A drone carries 20 litres of water-based spray between its legs; 1,000 tanks a year. Datum: the drone's upright centreline, heights from the ground.

- Four legs, 18 mm thick, 58 mm ahead of and behind the centre, lean out by 22°. Their axes are 191 mm off centre at height 401. Clamps join them to flats 17 mm from those axes.
- On top: a battery cradle, M5 at ±60 across and ±112 lengthways, with two straps, 25 mm wide, passing beneath, 55 mm ahead of and behind the centre. The deck may reach 470.
- The body above, with its camera, reaches 183 ahead; filling is from above.
- Caps: threads M98 x 3 for filling, M36 x 3 for a bottom outlet.
- Rear: a flat for a pump, M5 at ±31, heights 362 and 412.
- Below: M3 points for a flow meter, 52 and 70 to one side, 180 behind; and for a sensor, ±34, 186 and 246 ahead.
- Landings at 3 g; self-draining.

HDPE stands farm sprays and knocks. Rotational moulding makes the hollow in one piece with both threaded necks, and its moulds suit 1,000 a year.

The flanks lean with the legs, and the tank fills the room between them: 365 mm wide, 500 mm long, with its deck at 466. I estimate 21 litres, to be checked by filling. The floor falls by 13.5° from the front and 9° from the rear, and is level only just ahead of the outlet.

The filler stands on a prow, 225 mm ahead, so its 84 mm opening begins where the camera ends. Both necks are 1.2 mm under thread size, since such mouldings scatter.

Every hole in the wall is a possible leak. The screw points on deck and floor are therefore blind pockets for inserts. Flanks and rear stay plain, for bosses to be welded on. 

Two hollows 6 mm deep stiffen the deck and give the straps room.

The model, in FreeCAD:

```python
"""Tank. One moulding, whose wall is opened only at the ends of its two necks."""

import FreeCAD as App
import Part
from FreeCAD import Vector
from math import cos, hypot, radians, sin, tan

ARM_Z = 598
PLATE_T = 2
PLATE_GAP = 48
BELLY_Z = ARM_Z - PLATE_GAP / 2 - PLATE_T
LEG_LEAN = 22
SKID_X = 348
PAD_D = 28
SKID_Z = PAD_D / 2
LEG_SPAN = (BELLY_Z - SKID_Z) / cos(radians(LEG_LEAN))  # along the leg, from the bottom plate to the skid's axis
LEG_TOP_X = SKID_X - LEG_SPAN * sin(radians(LEG_LEAN))
TANK_WALL, TANK_ROUND, TANK_BLEND, TANK_GAP, TANK_TOP, TANK_BOTTOM, TANK_REAR = 3, 10, 2, 17, 466, 279, 220
TANK_SIDE_X = LEG_TOP_X + (BELLY_Z - TANK_TOP) * tan(radians(LEG_LEAN)) - TANK_GAP / cos(radians(LEG_LEAN))
TANK_HEEL = ((0, TANK_REAR, 316), 90, 171)
TANK_FACETS = [((0, 0, TANK_TOP), 0, 0), ((0, 0, TANK_BOTTOM), 0, 180), ((TANK_SIDE_X, 0, TANK_TOP), 0, 90 - LEG_LEAN), ((183, 0, 378), 0, 100), ((174, 0, 340), 0, 146),
               ((0, -180, 345), -90, 88), ((0, -180, 340), -90, 152), ((134, -178, 345), -36, 86),
               ((0, TANK_REAR, 345), 90, 90), TANK_HEEL, ((140, TANK_REAR, 345), 36, 86), ((160, 150, 352), 14, 145)]
TANK_CHIN, PROW_TOP, PROW_BACK, PROW_FLARE, PROW_BILGE = ((0, -280, 329), -90, 166.5), 473, ((0, -128, TANK_TOP), 90, 60), 21, ((58, -180, 305), -14, 143)
BEAD_DEPTH, CHANNEL, CHANNEL_Y, TOP_BEAD = 6, (42, 105), -120, (150, 44)  # a stiffening hollow pressed up into the prow's floor, a ridge inside; beads under the straps
FILLER_Y = -225
FILLER_D = 110
FILLER_TOP = 488
FILLER_THREAD = 98
FILLER_RIM = 507
OUTLET_BOSS = 56
OUTLET_STEP = 271
OUTLET_THREAD = 36
OUTLET_RIM = 258
FILLER_BORE = 84
OUTLET_BORE = 26
THREAD_PLAY = 1.2
INSERT_D = 9
INSERT_L = 11
SMALL_INSERT_D = 6
SMALL_INSERT_L = 8
DECK_INSERTS = [(x, y) for x in (-60, 60) for y in (-112, 112)]
RADAR_INSERTS = [(x, y) for x in (-34, 34) for y in (-246, -186)]  # free, for a height radar
METER_AT = (96, 180)
METER_EARS = (26, 44)
STRAP_YS = (-55, 55)


def polar(r, angle):
    return r * cos(radians(angle)), r * sin(radians(angle))


def slope(height, angle):
    return height * tan(radians(angle))


def turned(points, at=(0, 0)):
    """Revolves (radius, z) points about an upright axis."""
    corners = [Vector(at[0] + r, at[1], z) for r, z in points]
    face = Part.Face(Part.makePolygon(corners + corners[:1]))
    return face.revolve(Vector(at[0], at[1], 0), Vector(0, 0, 1), 360)


def edges_round(shape, y, r, z):
    """The level edges at this height whose ends lie within r of the upright axis at (0, y)."""
    return [e for e in shape.Edges if abs(e.CenterOfMass.z - z) < 0.01
            and all(abs(v.Z - z) < 0.01 and hypot(v.X, v.Y - y) < r for v in e.Vertexes)]


def facet(point, bearing, tilt, inset=0):
    """A plane through the point, whose normal leans from the upright by tilt, toward the bearing."""
    normal = Vector(*polar(sin(radians(tilt)), bearing), cos(radians(tilt)))
    return App.Placement(Vector(*point) - normal * inset, App.Rotation(Vector(0, 0, 1), normal))


def faceted(facets, inset=0):
    """What lies behind all of these facets and their mirror images on the left."""
    part = Part.makeBox(900, 900, 900, Vector(-450, -450, -50))
    outside = Part.makeBox(4000, 4000, 4000, Vector(-2000, -2000, 0))
    for (x, y, z), bearing, tilt in facets:
        part = part.cut(outside.transformed(facet((x, y, z), bearing, tilt, inset).toMatrix()))
        if x:
            part = part.cut(outside.transformed(facet((-x, y, z), 180 - bearing, tilt, inset).toMatrix()))
    return part


def on_deck(x, y):
    return App.Placement(Vector(x, y, TANK_TOP), App.Rotation())


def tank_inserts():
    return [on_deck(x, y) for x, y in DECK_INSERTS]


def under_tank(face, x, y):
    """The plane of one of the tank's lower facets, at a place in plan."""
    skin = facet(*face)
    normal = skin.Rotation.multVec(Vector(0, 0, 1))
    return App.Placement(Vector(x, y, skin.Base.z - (y - skin.Base.y) * normal.y / normal.z), skin.Rotation)


def small_inserts():
    return [*[under_tank(TANK_CHIN, *place) for place in RADAR_INSERTS], *[under_tank(TANK_HEEL, METER_AT[0] - x, METER_AT[1]) for x in METER_EARS]]


def rounded_rectangle(width, height, r, z):
    x, y = width / 2 - r, height / 2 - r
    up = Vector(0, 0, 1)
    return Part.Wire([
        Part.makeLine(Vector(-x, -y - r, z), Vector(x, -y - r, z)),
        Part.makeCircle(r, Vector(x, -y, z), up, 270, 360),
        Part.makeLine(Vector(x + r, -y, z), Vector(x + r, y, z)),
        Part.makeCircle(r, Vector(x, y, z), up, 0, 90),
        Part.makeLine(Vector(x, y + r, z), Vector(-x, y + r, z)),
        Part.makeCircle(r, Vector(-x, y, z), up, 90, 180),
        Part.makeLine(Vector(-x - r, y, z), Vector(-x - r, -y, z)),
        Part.makeCircle(r, Vector(-x, -y, z), up, 180, 270),
    ])


def bead(plane, size, grow):
    """A shallow hollow that stiffens a flat of the tank; the plane's Z points out."""
    wires = [rounded_rectangle(size[0] + 2 * more, size[1] + 2 * more, 12 + more, z)
             for z, more in ((-BEAD_DEPTH - grow, 0.6 * grow - 6), (12, 8 + 1.3 * grow))]
    part = Part.makeLoft(wires, True, True)
    part = part.makeFillet(TANK_BLEND + grow, [e for e in part.Edges if e.CenterOfMass.z < -BEAD_DEPTH - grow + 0.1])
    return part.transformed(plane.toMatrix())


def insert_pocket(d, length, grow):
    """The room of an insert under the tank's skin; the wall closes round it."""
    r, low = d / 2 + grow, -length - grow
    return turned([(0, 0), (r + 0.4 * grow, 0), (r + 0.4 * grow, -grow), (r, -1.4 * grow), (r, low + 0.7 * grow), (r - 0.7 * grow, low), (0, low)] if grow else [(0, 0), (r, 0), (r, low), (0, low)])


def tank_body(inset=0):
    """The tank's skin, or with an inset its room."""
    hull = faceted(TANK_FACETS, inset)
    hull = hull.makeFillet(TANK_ROUND - inset, hull.Edges)
    wide, boss = FILLER_D / 2 - inset, OUTLET_BOSS / 2 - inset

    x, y = polar(wide + 0.4, -PROW_FLARE)
    back = (x + slope(205 - inset, PROW_FLARE), y + 205 - inset)
    floor = TANK_BOTTOM + inset + 1
    left, right = Vector(-x, FILLER_Y + y, floor), Vector(x, FILLER_Y + y, floor)
    nose = Part.Arc(left, Vector(0, FILLER_Y - wide - 0.4, floor), right).toShape()
    sides = Part.makePolygon([right, Vector(back[0], FILLER_Y + back[1], floor), Vector(-back[0], FILLER_Y + back[1], floor), left])
    prow = Part.Face(Part.Wire([nose, *sides.Edges])).extrude(Vector(0, 0, PROW_TOP - TANK_BOTTOM - 2 * inset - 1))
    prow = prow.common(faceted([TANK_CHIN, PROW_BACK, PROW_BILGE], inset))
    prow = prow.makeFillet(TANK_ROUND - 3 - inset, [e for e in prow.Edges if abs(e.CenterOfMass.y - FILLER_Y - y) > 0.01])

    part = hull.fuse(prow).removeSplitter()
    part = part.cut([bead(under_tank(TANK_CHIN, 0, CHANNEL_Y), CHANNEL, inset), *[bead(on_deck(0, y), TOP_BEAD, inset) for y in STRAP_YS]])
    neck, bevel = (FILLER_THREAD - THREAD_PLAY) / 2 - inset, 0.5 + 0.45 * inset  # both necks are moulded with their threads
    filler = turned([(0, 440), (wide, 440), (wide, FILLER_TOP - 4 - inset * 0.4), (wide - 4 + inset * 0.6, FILLER_TOP - inset), (neck + bevel, FILLER_TOP - inset), (neck, FILLER_TOP - inset + bevel),
                     (neck, FILLER_RIM - inset - 1), (neck - 1, FILLER_RIM - inset), (0, FILLER_RIM - inset)], at=(0, FILLER_Y))
    neck = (OUTLET_THREAD - THREAD_PLAY) / 2 - inset
    outlet = turned([(0, TANK_BOTTOM + 10), (boss + 2, TANK_BOTTOM + 10), (boss - 2, OUTLET_STEP + inset), (neck + bevel, OUTLET_STEP + inset), (neck, OUTLET_STEP + inset - bevel),
                     (neck, OUTLET_RIM + inset + 1), (neck - 1, OUTLET_RIM + inset), (0, OUTLET_RIM + inset)])
    part = part.fuse(filler).fuse(outlet).removeSplitter()

    deck = [e for e in part.Edges if abs(e.CenterOfMass.z - TANK_TOP + inset) < 0.02]
    part = part.makeFillet(TANK_BLEND + inset, [e for e in deck if abs(e.CenterOfMass.x) < 100 and -167 < e.CenterOfMass.y < -120])  # where the prow rises from the deck
    part = part.makeFillet(TANK_BLEND + inset, edges_round(part, FILLER_Y, wide + 0.01, PROW_TOP - inset))
    part = part.makeFillet(TANK_BLEND + inset, edges_round(part, 0, boss + 2, TANK_BOTTOM + inset))  # round the outlet
    for d, length, seats in ((INSERT_D, INSERT_L, tank_inserts()), (SMALL_INSERT_D, SMALL_INSERT_L, small_inserts())):
        pocket = insert_pocket(d, length, inset)
        part = part.cut([pocket.transformed(seat.toMatrix()) for seat in seats])
    return part


result = tank_body().cut(tank_body(TANK_WALL))
result = result.cut(Part.makeCylinder(FILLER_BORE / 2, TANK_WALL + 1, Vector(0, FILLER_Y, FILLER_RIM - TANK_WALL - 1)))
result = result.cut(Part.makeCylinder(OUTLET_BORE / 2, TANK_WALL + 1, Vector(0, 0, OUTLET_RIM)))
Part.show(result)
```
